- Holds a small video camera in the nose of a quadcopter and lets the pilot tilt it from level to 35° up.
- Datum: the tilt axis where it crosses the line of sight; z forward along the sight.
- Camera: lens barrel 9.4 mm across, front rim at z 7, glass bulging to z 7.4. Its round board is 10.4 mm across and 0.8 thick, with a flat 4.75 mm from the centre and its front face at z -1.5. It goes in from behind; a cap then closes the back.
- Nose: bearings of 2.7 mm bore at 7 to 8.2 mm on each side of the sight line. Outside them are seats of 4.1 mm bore for rubber rings, 2.5 mm inside and 1 mm thick, centred at 8.9 mm. The seats are open to 10.6 mm.
- Tilt friction: about 5 mN m, overcome by a fingertip.
- Yearly need: 20,000; walls about 1 mm or more.

One moulding has to be shroud and hinge. PC-ABS fills the 1 mm wall at the mouth well and can be cemented to a cap.

The hood narrows from 13.2 to 11.6 mm and ends 0.2 mm ahead of the barrel's rim. The glass still bulges 0.2 mm past it and can be scratched. Its lower front is cut back by 2.1 mm. At the front a fingertip needs 5 mN m / 7 mm = 0.7 N to tilt it.

Behind the 9.5 mm lens bore, a 10.6 mm recess with a flat takes the board. The step between them is the camera's seat, and the flat keeps the picture upright.

Two 2.5 mm pins turn in the nose's bearings with 0.1 mm play all round. A 3.4 mm bead near each pin's end keeps the rubber ring on while the camera is laid in place. The tool parts through the pins and opens along the line of sight, so beads and bore need no slides.

CAD program (build123d, mm):

```python
"""Camera housing."""

import math
from build123d import *

DRAFT = 0.6
HOOD_D, HOOD_MOUTH_D, HOOD_L, HOOD_CHIN, CHIN_BACK = 13.2, 11.6, 7.2, 2.4, 2.1
LENS_D = 9.4
SKIRT_L = 3.2
CAMERA_SEAT = -1.5
CAMERA_BOARD_D = 10.4
CAMERA_FLAT = 4.85
PIVOT_D = 2.5
PIVOT_END = 10.3
BEAD_D = 3.4
O_CORD = 1
O_AT = 8.9
ON_FLOOR = (Align.CENTER, Align.CENTER, Align.MIN)


def lean(height, angle=DRAFT):
    return abs(height) * math.tan(math.radians(angle))


def rib(x0, x1, y0, y1, root, tip, r=0, draft=DRAFT):
    """A drafted rib or pocket with the given outline at its tip."""
    with BuildPart() as p:
        more = lean(tip - root, draft)
        w, h = abs(x1 - x0) + 2 * more, abs(y1 - y0) + 2 * more
        with BuildSketch(Plane(((x0 + x1) / 2, (y0 + y1) / 2, root), x_dir=(1, 0, 0), z_dir=(0, 0, tip - root))):
            if r:
                RectangleRounded(w, h, r + more)
            else:
                Rectangle(w, h)
        extrude(amount=abs(tip - root), taper=draft)
    return p.part


def turned(profile):
    """A solid of revolution about z through (r, z) points."""
    with BuildPart() as p:
        with BuildSketch(Plane.XZ):
            Polygon(*profile, align=None)
        revolve(axis=Axis.Z)
    return p.part


def keyed_round(d, z, high):
    """A round with the flat that clocks camera and cap in the housing."""
    with BuildPart() as p:
        with Locations((0, 0, z)):
            Cylinder(d / 2, high, align=ON_FLOOR)
        split(bisect_by=Plane.XZ.offset(CAMERA_FLAT + (d - CAMERA_BOARD_D) / 2 - 0.1), keep=Keep.BOTTOM)
    return p.part


bore = LENS_D / 2 + 0.05
with BuildPart() as p:
    with BuildSketch(Plane.XZ):
        Polygon((bore, -SKIRT_L), (HOOD_D / 2 - 0.15, -SKIRT_L), (HOOD_D / 2, 0), (HOOD_MOUTH_D / 2, HOOD_L), (bore + lean(HOOD_L - CAMERA_SEAT), HOOD_L), (bore, CAMERA_SEAT), align=None)
    revolve(axis=Axis.Z)
    add(keyed_round(CAMERA_BOARD_D + 0.2, -SKIRT_L, SKIRT_L + CAMERA_SEAT), mode=Mode.SUBTRACT)
    add(rib(-HOOD_D, HOOD_D, -HOOD_D, -HOOD_CHIN - 0.4, HOOD_L + 0.1, HOOD_L - CHIN_BACK, draft=10), mode=Mode.SUBTRACT)  # the hood ends below the lens's middle
    r, bead = PIVOT_D / 2, O_AT + O_CORD / 2
    with Locations(Rot(0, 90, 0), Rot(0, -90, 0)):  # pivot pins, each with a bead that keeps its O-ring on
        add(turned([(0, HOOD_D / 2 - 0.8), (r, HOOD_D / 2 - 0.8), (r, bead), (BEAD_D / 2, bead), (BEAD_D / 2, bead + 0.4), (r - 0.1, PIVOT_END), (0, PIVOT_END)]))

result = p.part
```
